A rope hoist hangs behind the column of a lifting arm. One structural piece has to carry its drive, drum and electrics. Positions are from the drum's axis and the hoist's middle plane.

- Reducer: 90 mm pilot, four M6 on a 109 mm circle, near the middle plane. Its motor points to one side, the 120 mm drum to the other.
- Three 14 mm pillars at radius 74 mm, at 110, 230 and 350 degrees from the column's direction, turning upward, carry the drum's outer bearing.
- Mounting: a flat face 155 mm toward the column, with four M10 at 55 mm to each side of the middle plane, 40 and 100 mm below the axis.
- The rope leaves through that face, 60 mm above the axis. As it winds, it travels between 23 and 51 mm to the drum's side.
- A servo drive, 150 x 44 x 125 mm, goes above the motor.
- A removable cover closes each side, 75 mm from the middle plane.
- Also carried: power supply, mains filter, braking resistor, slack-rope switch, a 200 x 70 mm panel with three fault lamps at the back, and an M16 gland for the mains lead underneath. The handle cable leaves through the front face, 90 mm below the axis and 22 mm to the drum's side.
- Rope pull: up to 1.8 kN.
- Dust and coolant mist; 150 a year.

Reducer and pillars must share one stiff wall, since drum and outer bearing have to line up. I put a 12 mm web on the middle plane, with the drum on one side and the motor and drive on the other, and run an eight-sided rim round it, about 312 x 332 mm.

That shape suits sand casting. Both cavities open outward from the web, the outside has 1 degree of draft, and the web's corners have 5 mm radii. At 150 a year a pattern is affordable, while a welded box would need many joints and still have to be machined. A356 casts soundly and keeps the hoist light.

The rim is 18 mm thick at the web and thins outward. At the mounting bolts that leaves nearly 15 mm of wall for M10 threads. Pilot hole, pillar seats and front face are milled, and a slot in the front lets the rope out. Milled steps 75 mm from the middle plane leave a lip for each cover to fit over. The recesses at the back and in the lower corners lie across the pattern's draw, so they are milled too.

CAD program (build123d, mm):

```python
"""Hoist frame. From the drum's axis and the middle plane, x points toward the column, y up and z to the drum's side.

STUB_Z, ROPE_Z and HOIST_Z are heights above the floor.
"""

import math
from build123d import *

GROMMET_HOLE_D = 30
STUB_Z = 2590
MOUNT_BOLTS = [(y, z) for y in (-55, 55) for z in (-30, 30)]
ROPE_Z = 2720
DRUM_PITCH_D = 120
HOIST_Z = ROPE_Z - DRUM_PITCH_D / 2
HOIST_HALF_W, HOIST_HALF_H, HOIST_CUT_X, HOIST_CUT_Y = 156.5, 166, 72, 48
FRAME_HALF, LIP_HALF, LIP_INSET, LIP_CORNER, FRAME_DRAFT, FRAME_FRONT = 75, 88, 5.5, 1.4, 1, 155
WEB_HALF, RIM_AT_WEB, RIM_AT_LIP, SPOT_Z = 6, 18, 15, 5
COVER_SCREW_X = 45
COVER_SCREW_Z = 82
PANEL_X = -152
PANEL_L = 200
PANEL_W = 70
PANEL_SCREWS = [(y, z) for y in (-88, 88) for z in (-24, 24)]
FLUTE_Z, FLUTE_W = 55, 20  # these leave two ribs on each side of the panel
SCOOP_X, SCOOP_Y, SCOOP = -134, -137, (32, 80)  # a pocket in each lower corner
LAMPS = [(y, 22) for y in (-30, 0, 30)]
MOUTH_SCREWS = [(y, 42) for y in (42, 78)]
ROPE_NOTCH_W, ROPE_NOTCH_Z = 17, 14
HOIST_GLAND, HOIST_WAY, GLAND_RECESS_D, GLAND_RECESS = (-72, -31), (-90, 22), 34, 4
REDUCER_D = 90
REDUCER_PCD = 109
REDUCER_SPOT_D = 124
PILLAR_R = 74
PILLAR_D = 14
PILLAR_ANGLES = (110, 230, 350)
PILLAR_IN = 4  # a pillar stands this deep in the frame
SLACK_AT = (103, 30)
SLACK_SCREWS = [(-10, -18), (10, -18)]
DRIVE_AT, DRIVE_SCREWS = (0, 108), 168
SUPPLY_AT, SUPPLY_SCREWS = (-108, 0), 74
FILTER_AT, FILTER_SCREWS = (15, -115), 84
RESISTOR_AT, RESISTOR_SCREWS = (0, 120), 116
WEB_WAYS = [(108, -55), (-105, 75)]
EARTH_AT, FRONT_EARTH = (-60, -85), (10, 20)
UP = (Align.CENTER, Align.CENTER, Align.MIN)
DOWN = (Align.CENTER, Align.CENTER, Align.MAX)
CUT = Mode.SUBTRACT


def sin(degrees):
    return math.sin(math.radians(degrees))


def cos(degrees):
    return math.cos(math.radians(degrees))


def tan(degrees):
    return math.tan(math.radians(degrees))


def polar(r, degrees):
    return r * cos(degrees), r * sin(degrees)


def circle_of(d, count, start=0):
    return [polar(d / 2, start + 360 * k / count) for k in range(count)]


def outline(points, plane=Plane.XY):
    """A polygon. A third figure rounds that corner, or chamfers it if it is negative."""
    area = sum(a[0] * b[1] - a[1] * b[0] for a, b in zip(points, points[1:] + points[:1]))
    with BuildSketch(plane) as sketch:
        Polygon(*[p[:2] for p in (points if area > 0 else points[::-1])], align=None)
        for x, y, size in (p for p in points if len(p) == 3):
            corner = sketch.vertices().sort_by_distance((x, y, 0))[0]
            fillet(corner, size) if size > 0 else chamfer(corner, -size)
    return sketch.sketch


def both_sides(*points):
    """An outline that is symmetric about x, from its upper half."""
    return [*points, *((p[0], -p[1], *p[2:]) for p in points[::-1] if p[1])]


STAND = Rot(90, 0, 0)  # turns a hole's axis from z to -y, which is down
PILLARS = [polar(PILLAR_R, a) for a in PILLAR_ANGLES]
UNIT_SCREWS = [(at[0] + side * pitch / 2, at[1]) for at, pitch in ((DRIVE_AT, DRIVE_SCREWS), (FILTER_AT, FILTER_SCREWS), (RESISTOR_AT, RESISTOR_SCREWS)) for side in (-1, 1)]
SUPPLY_HOLES = [(SUPPLY_AT[0], SUPPLY_AT[1] + side * SUPPLY_SCREWS / 2) for side in (-1, 1)]
SLACK_HOLES = [(SLACK_AT[0] + x, SLACK_AT[1] + y) for x, y in SLACK_SCREWS]
FRAME_BOLTS = [(STUB_Z + z - HOIST_Z, y) for y, z in MOUNT_BOLTS]


def hoist_outline(inset, z=0, corners=0):
    """The hoist's eight-sided section, moved in all round, and its slanted sides some more."""
    turn = math.degrees(math.atan2(HOIST_CUT_Y, HOIST_CUT_X))
    w, h, r = HOIST_HALF_W - inset, HOIST_HALF_H - inset, 26 - inset
    x = HOIST_HALF_W - HOIST_CUT_X - inset * tan(turn / 2) - corners / sin(turn)
    y = HOIST_HALF_H - HOIST_CUT_Y - inset * tan(45 - turn / 2) - corners / cos(turn)
    return outline(both_sides((w, y, r), (x, h, r), (-x, h, r), (-w, y, r)), Plane.XY.offset(z))


def frame_casting(half):
    """The frame as cast: a drafted rim round a web."""
    with BuildPart() as p:
        loft([hoist_outline(abs(z) * tan(FRAME_DRAFT), z) for z in (-half, 0, half)], ruled=True)
        rim = RIM_AT_WEB + (RIM_AT_LIP - RIM_AT_WEB) * (half - WEB_HALF) / (LIP_HALF - WEB_HALF)
        for side in (-1, 1):
            loft([hoist_outline(RIM_AT_WEB, side * WEB_HALF), hoist_outline(rim, side * half)], ruled=True, mode=CUT)
        webs = [face for face in p.faces().filter_by(Plane.XY) if abs(abs(face.center().Z) - WEB_HALF) < 0.01]
        fillet([edge for face in webs for edge in face.edges()], 5)
    return p.part


with BuildPart() as p:
    add(frame_casting(LIP_HALF))
    for side in (-1, 1):
        with BuildSketch(Plane.XY.offset(side * FRAME_HALF)):
            Rectangle(400, 400)
            add(hoist_outline(LIP_INSET, corners=LIP_CORNER), mode=CUT)
        extrude(amount=side * 20, mode=CUT)
    Hole(REDUCER_D / 2)
    with Locations((0, 0, -SPOT_Z)):
        Cylinder(REDUCER_SPOT_D / 2, 3, align=DOWN, mode=CUT)
    with Locations(*[(x, y, SPOT_Z) for x, y in PILLARS]):
        Cylinder(12, 3, align=UP, mode=CUT)
        Cylinder(PILLAR_D / 2, PILLAR_IN, align=DOWN, mode=CUT)
    for d, places in ((6, circle_of(REDUCER_PCD, 4)), (9, PILLARS), (4, UNIT_SCREWS + SLACK_HOLES + [EARTH_AT]), (3.4, SUPPLY_HOLES), (GROMMET_HOLE_D, WEB_WAYS)):
        with Locations(*places):
            Hole(d / 2)
    front, rear = Plane.YZ.offset(FRAME_FRONT), Plane.YZ.offset(PANEL_X)
    with BuildSketch(front):
        Rectangle(400, 400)
    extrude(amount=5, mode=CUT)
    with BuildSketch(front):
        with Locations((DRUM_PITCH_D / 2, ROPE_NOTCH_Z)):
            Rectangle(ROPE_NOTCH_W, LIP_HALF, align=(Align.CENTER, Align.MIN))
        for d, places in ((10, FRAME_BOLTS), (5, MOUTH_SCREWS), (4, [FRONT_EARTH]), (16, [HOIST_WAY])):
            with Locations(*places):
                Circle(d / 2)
    extrude(amount=-18, mode=CUT)
    with BuildSketch(rear):
        RectangleRounded(PANEL_L + 2, PANEL_W + 2, 7)
        with GridLocations(0, 2 * FLUTE_Z, 1, 2):
            RectangleRounded(PANEL_L + 2, FLUTE_W, 7)
    extrude(amount=-10, mode=CUT)
    for side in (1, -1):
        with BuildSketch(Plane.YZ.offset(side * SCOOP_X)):
            with Locations((SCOOP_Y, 0)):
                RectangleRounded(*SCOOP, 7)
        extrude(amount=-side * 30, mode=CUT)
    with BuildSketch(rear):
        for d, places in ((4, PANEL_SCREWS), (10, LAMPS)):
            with Locations(*places):
                Circle(d / 2)
    extrude(amount=15, mode=CUT)
    with Locations(*[Pos(x, y, z) * STAND for x in (-COVER_SCREW_X, COVER_SCREW_X) for y in (-HOIST_HALF_H, HOIST_HALF_H) for z in (-COVER_SCREW_Z, COVER_SCREW_Z)]):
        Hole(2, 22)
    with Locations(Pos(HOIST_GLAND[0], -HOIST_HALF_H, HOIST_GLAND[1]) * STAND):
        CounterBoreHole(8, GLAND_RECESS_D / 2, GLAND_RECESS, 22)

result = p.part
```
